Where a cable elbow sits on a motor's frame, hose water must be kept out of the lead opening, although the two aluminium parts touch metal to metal for earthing. The frame has a ring groove, 29 mm inside and 38 mm outside diameter and 2.3 mm deep from the joint face; the elbow's tongue, 30 mm inside and 37.9 mm outside, enters it by 1.5 mm. The seal lies in the space that is left, and 2,500 are needed a year.

The metal faces stop the elbow, so the space under the tongue is always 0.8 mm high, however hard the screws are tightened. A flat ring 1 mm thick is then squeezed by a fifth.

It measures 31 mm inside and 37 mm outside, so the tongue covers its full width and it drops into the groove without stretching. Rubber changes shape but hardly its volume, and it needs somewhere to go. The ring holds 320 mm³, while the squeezed groove offers 379 mm³, so it can spread sideways before it would hold the metal faces apart.

NBR sheet suits water and oil and is cheap. A plain ring is cut from it on a steel-rule die with no further work.

The model, in CadQuery:

```python
"""Elbow gasket."""

import cadquery as cq

GASKET_T = 1
ELBOW_GASKET = (37, 31)


def make_ring(outside, bore, length):
    return cq.Workplane("XY").circle(outside / 2).circle(bore / 2).extrude(length)


result = make_ring(*ELBOW_GASKET, GASKET_T)
```
